- The left half-shaft of a model engine's crank: turns in one bearing and drives a pinion.
- Positions run outward from the inner face of the crank web.
- Web: plated ABS, 10.5 mm thick, hole 6.5 mm, permanent joint.
- Bearing: split, 8.2 mm bore, from 28.5 to 44 mm.
- A 1 mm shim (8 mm bore) lies on each side of the bearing. The inner one needs a stop at 27.5 mm, against 15 N.
- Outside the outer shim sits a wave washer, which gives its 15 N when squeezed to 0.8 mm.
- Pinion: inner face at 45.8 mm, hub 13 mm long, D-shaped bore of 8.1 mm with its flat 3.35 mm from the axis, and a radial set screw. It must stop there by itself.
- Side load at the bearing's middle: 65 N.
- Quantity: 5,000 a year.

The shims, the wave washer and the pinion slide on from the free end, so the shaft stays at 8 mm, the size of the bar, from the web to its tip. It is turned from free-cutting steel and nickel plated.

The inner end steps to 6.52 mm for 10.5 mm, finely knurled, and its shoulder stops it in the web. At this step 65 N x 26 mm / 27 mm³ gives 63 MPa, which is little for steel.

A collar as the inner stop would mean thicker bar. A groove, 6 mm across and 0.75 mm wide, takes a standard clip instead, with its outer face at 27.5 mm.

The flat lies 3.3 mm from the axis and runs over the last 14 mm. It turns the pinion and also stops it: the D-bore can't pass the flat's end at 45.8 mm. That squeezes the wave washer to 0.8 mm, with nothing to adjust.

The model, in CadQuery:

```python
"""Pinion journal."""

import cadquery as cq

SHAFT_D, SHAFT_FLAT = 8, 3.3  # the flat is measured from the axis
PRESS_D = 6.5
PRESS_TIGHT = 0.02
CASE_W = 99
BEARING_X = 34
BEARING_END = CASE_W / 2
WEB_X = 5.5
WEB_T = 10.5
SHIM_T = 1
WAVE_H = 0.8
GEAR_HUB_L = 13
GEAR_X = BEARING_END + SHIM_T + WAVE_H
CRANK_CLIP_X = BEARING_X - SHIM_T
CLIP_GROOVE = 6
CLIP_T = 0.7
SHAFT_LEFT = GEAR_X + GEAR_HUB_L + 1
PINION_FLAT = SHAFT_LEFT - GEAR_X


def pressed_end():
    """(radius, z) from the tip to the shoulder that stops it in a web."""
    r = (PRESS_D + PRESS_TIGHT) / 2  # finely knurled, to 6.7 at most
    return [(r - 0.4, 0), (r, 0.8), (r, WEB_T), (SHAFT_D / 2, WEB_T)]


def make_journal(reach, flat):
    """It runs along z from the web's inner face, z = 0. reach is measured from the crank's middle, WEB_X before that face; flat is the length of the flat at the free end, on the +x side."""
    r, length = SHAFT_D / 2, reach - WEB_X
    beyond_flat = cq.Workplane("XY", origin=(SHAFT_FLAT, 0, length - flat)).box(
        SHAFT_D, SHAFT_D, flat, centered=(False, True, False)
    )
    return (
        cq.Workplane("XZ")
        .polyline([(0, 0), *pressed_end(), (r, length - 0.5), (r - 0.5, length), (0, length)])
        .close()
        .revolve(360, (0, 0, 0), (0, 1, 0))
        .cut(beyond_flat)
    )


clip_groove = (
    cq.Workplane("XY", origin=(0, 0, CRANK_CLIP_X - WEB_X - CLIP_T - 0.05))
    .circle(SHAFT_D)
    .circle(CLIP_GROOVE / 2)
    .extrude(CLIP_T + 0.05)
)

result = make_journal(SHAFT_LEFT, PINION_FLAT).cut(clip_groove)
```
